Please design the conductor that joins one group of cells to the next in a 40 A lithium-ion pack. Each group is a column of four cells, 18.5 mm in diameter in steel cans, at 19.8 mm pitch. The next column stands 19.8 mm beside it. The strip lies flat on the ends of both columns, so the four cells of each are in parallel and the two columns in series. One column shows its plus ends, the other its minus ends. On each plus end a fishpaper ring, 17.6 x 10 mm and 0.28 mm thick, keeps the strip off the can's rim, which is minus.

Take the middle of the eight cells as datum. Round plastic stops, 12 mm across and 1.2 mm high, stand between the columns at 0 and ±19.8 mm along them. The cell holder ends 40.5 mm from the datum, and the housing leaves room to 47 mm.

A thin balance lead (AWG26) is soldered to each strip, away from the cells' heat-sensitive ends. If that lead is ever shorted, it must not burn. We need 7,500 a year.

Pure nickel conducts better, but nickel-plated steel strip costs less and welds well to steel cans. The question is whether it carries 40 A.

The narrowest line lies between the columns, where three 12.5 mm holes clear the stops: (71 - 37.5) x 0.3 = 10 mm², or 4 A/mm². Were all 19.8 mm from cell to cell so narrow, steel of 0.14 µΩm would make 0.28 mΩ: 11 mV and 0.45 W at 40 A, spread over eight steel cans. So it carries the current. The holes lie between the rows, so the current still runs straight from cell to cell. The strip is 26.8 x 71 mm.

The balance lead gets a 4 mm tab of its own, which begins at the holder's edge and ends at 44.5 mm, inside the housing. Soldering heat stays off the cells.

The tab hangs on a neck 0.6 mm wide and 5 mm long. Its 0.18 mm² of steel heats faster than the copper lead, so a short melts the neck first. At 7,500 flat pieces a year, a blanking tool cuts outline, holes and neck in one stroke.

The model, in build123d:

```python
"""Link strip."""

from build123d import *

CELL_PITCH = 19.8
PARALLEL = 4
HOLDER_STOP = 12
STRIP = 0.3
STRIP_LENGTH = 71
STRIP_MARGIN = 3.5
TAP_NECK, TAP_PAD = (0.6, 5), 4  # the neck melts before a shorted balance lead does
TAP_HEIGHT = (STRIP_LENGTH + TAP_PAD) / 2 + TAP_NECK[1]

with BuildPart() as strip:
    with BuildSketch():
        RectangleRounded(CELL_PITCH + 2 * STRIP_MARGIN, STRIP_LENGTH, 2)
        with Locations((CELL_PITCH / 2, (STRIP_LENGTH + TAP_NECK[1]) / 2)):
            Rectangle(*TAP_NECK)
        with Locations((CELL_PITCH / 2, TAP_HEIGHT)):
            RectangleRounded(TAP_PAD, TAP_PAD, 1)
        with GridLocations(0, CELL_PITCH, 1, PARALLEL - 1):
            Circle(HOLDER_STOP / 2 + 0.25, mode=Mode.SUBTRACT)
    extrude(amount=STRIP)

result = strip.part
```
